- Job: carries a table-mounted robot arm and brings its cable in. Heights are from the table; angles are from the cable's exit.
- Table: four M8 socket screws on a 132 mm circle at 45°, 135°, 225° and 315°; 8 mm locating pins on that circle at 90° and 270°.
- First joint: a flange 109.9 mm across and 7 mm thick, seated 16.85 mm up. Ten M4 screws hold it on a 99 mm circle, every 30° from 15°, except at 165° and 345°.
- A 3 mm guide pin stands at 345° on that circle. An M3 screw enters the flange's edge radially at 165°, 20.35 mm up.
- Cable gland: M12 × 1.5, 15 mm of thread, 15 mm across flats, axis 9 mm up. It bonds the cable's screen to the plate.
- Plugs and a wire loop need a space 75 mm across and 12 mm high.
- Load: 183 N m tipping and 183 N m twisting, when a joint's brake catches the moving arm and slips.
- Indoors, dust and splashes. 1,500 a year.

The plate has to join two bolt patterns in very little height and still leave room for wires. It is nearly all round, so I turn it from aluminium 6061-T6, mill the holes and the cable notch, and anodise it. Anodising insulates, so the gland's thread and the flat it seats on are masked and stay bare for the cable's screen.

The foot is 149 mm across and 7 mm thick. That leaves 4.25 mm of metal outside the 8.5 mm bolt holes. The neck is 116 mm across, so a 13 mm M8 head clears it by 1.5 mm, and its root radius by 0.5 mm.

A recess 110 mm across and 7 mm deep centres the joint's flange. The ten threads go 8 mm into the thick wall round an 80 mm room. A 2.5 mm floor closes that room against the table.

The gland enters between the screw at 15° and the shallow pin hole at 345°. A flat behind a 22 mm notch gives it a square seat and room for its hexagon. The wall there is about 16.5 mm thick, so it takes the gland's whole thread.

CAD program (CadQuery, mm):

```python
"""Base plate."""

from math import cos, radians, sin, tan
import cadquery as cq

SHOULDER_HEIGHT = 89.2
SHOULDER_OFFSET = 135.85  # axis 1 to the upper arm
LEAD_IN = 0.5
PITCH = {2: 0.4, 3: 0.5, 4: 0.7, 6: 1, 8: 1.25}
COUNTERBORE = {3: (6, 3.4), 4: (8, 4.4), 6: (11, 6.4)}
BRANCH_D = 116
SIDE_X = 63.5
LIP_T = 7
FLANGE_D = 110
SEAM_R = 49.5
SCREW = 4
SEAM_THREAD = 8
RIM_CHAMFER = 0.3
SEAM_ANGLES = [side * a for side in (1, -1) for a in range(30, 180, 30)]  # five screws a side
GUIDE_PIN_D = 3
GUIDE_PIN_IN = 3
SPOT_D = BRANCH_D - 0.4

BASE_D, FOOT_T, BASE_BOLT_R, BASE_BOLT_HOLE, BASE_PIN_D, BASE_ROOM_D, BASE_FLOOR_T = 149, 7, 66, 8.5, 8, 80, 2.5
BASE_SEAM_ANGLE = 165  # the cable passes between two screws
BASE_SEAM_Z = SHOULDER_HEIGHT + SIDE_X - SHOULDER_OFFSET
GLAND = cq.Plane(origin=(56.5, 0, 9), xDir=(0, 1, 0), normal=(1, 0, 0))
GLAND_M = 12
GLAND_PITCH = 1.5
GLAND_NOTCH_W = 22
GLAND_THREAD = 21
GLAND_DRILLED = 24


def polar(r, angle, z=0):
    return cq.Vector(r * cos(radians(angle)), r * sin(radians(angle)), z)


BASE_SEAM = cq.Plane(origin=(0, 0, BASE_SEAM_Z), xDir=polar(1, BASE_SEAM_ANGLE), normal=(0, 0, 1))


def drill_cut(d, depth, mouth_d, mouth_depth):
    """What a 140 degree drill takes out below z = 0, widened at the mouth by a tap or reamer."""
    return (
        cq.Workplane("XZ")
        .polyline([
            (0, 0),
            (mouth_d / 2, 0),
            (mouth_d / 2, -mouth_depth),
            (d / 2, -mouth_depth),
            (d / 2, -depth),
            (0, -depth - d / 2 * tan(radians(20))),
        ])
        .close()
        .revolve(360, (0, 0, 0), (0, 1, 0))
        .val()
    )


def tapped_holes(plane, points, m, depth, pitch=None, drilled=None):
    pitch = pitch or PITCH[m]
    cut = drill_cut(m - pitch, drilled or depth + 2 * pitch, m, depth)
    return cq.Workplane(plane).pushPoints(points).eachpoint(lambda loc: cut.moved(loc), True)


def reamed_holes(plane, points, d, depth):
    cut = drill_cut(d - 0.2, depth + 0.7, d, depth)
    return cq.Workplane(plane).pushPoints(points).eachpoint(lambda loc: cut.moved(loc), True)


def base_body():
    """The turned base, with the recess that pilots an output flange."""
    seat = BASE_SEAM_Z
    top = seat + LIP_T
    foot_r, branch_r, flange_r, room_r = BASE_D / 2, BRANCH_D / 2, FLANGE_D / 2, BASE_ROOM_D / 2
    return (
        cq.Workplane("XZ")
        .moveTo(0, 0)
        .lineTo(foot_r - LEAD_IN, 0)
        .lineTo(foot_r, LEAD_IN)
        .lineTo(foot_r, FOOT_T - 1.5)
        .lineTo(foot_r - 1.5, FOOT_T)
        .lineTo(branch_r + 1, FOOT_T)
        .tangentArcPoint((branch_r, FOOT_T + 1), relative=False)
        .lineTo(branch_r, top - RIM_CHAMFER)
        .lineTo(branch_r - RIM_CHAMFER, top)
        .lineTo(flange_r + LEAD_IN, top)
        .lineTo(flange_r, top - LEAD_IN)
        .lineTo(flange_r, seat)
        .lineTo(room_r + 1, seat)
        .lineTo(room_r, seat - 1)
        .lineTo(room_r, BASE_FLOOR_T)
        .lineTo(0, BASE_FLOOR_T)
        .close()
        .revolve(360, (0, 0, 0), (0, 1, 0))
    )


base = base_body()

# bolts and pins of the foot
base = base.cut(cq.Workplane("XY").polarArray(BASE_BOLT_R, 45, 360, 4).circle(BASE_BOLT_HOLE / 2).extrude(FOOT_T))
base = base.cut(cq.Workplane("XY").polarArray(BASE_BOLT_R, 90, 360, 2).circle(BASE_PIN_D / 2).extrude(FOOT_T))

# ten threads, the guide pin's hole and the alignment screw's hole of the seam
seam_points = [polar(SEAM_R, a).toTuple() for a in SEAM_ANGLES]
base = base.cut(tapped_holes(BASE_SEAM, seam_points, SCREW, SEAM_THREAD))
base = base.cut(reamed_holes(BASE_SEAM, [(-SEAM_R, 0)], GUIDE_PIN_D, GUIDE_PIN_IN))
alignment = cq.Plane(
    origin=polar(SPOT_D / 2, BASE_SEAM_ANGLE, BASE_SEAM_Z + LIP_T / 2),
    xDir=(0, 0, 1),
    normal=polar(1, BASE_SEAM_ANGLE),
)
base = base.cut(cq.Workplane(alignment).circle(COUNTERBORE[3][0] / 2).extrude(3))
base = base.cut(cq.Workplane(alignment).circle(1.6).extrude(-3.5))

# notch and thread of the cable gland
base = base.cut(cq.Workplane(GLAND).center(0, -10).slot2D(20 + GLAND_NOTCH_W, GLAND_NOTCH_W, 90).extrude(20))
base = base.cut(tapped_holes(GLAND, [(0, 0)], GLAND_M, GLAND_THREAD, GLAND_PITCH, drilled=GLAND_DRILLED))

result = base
```
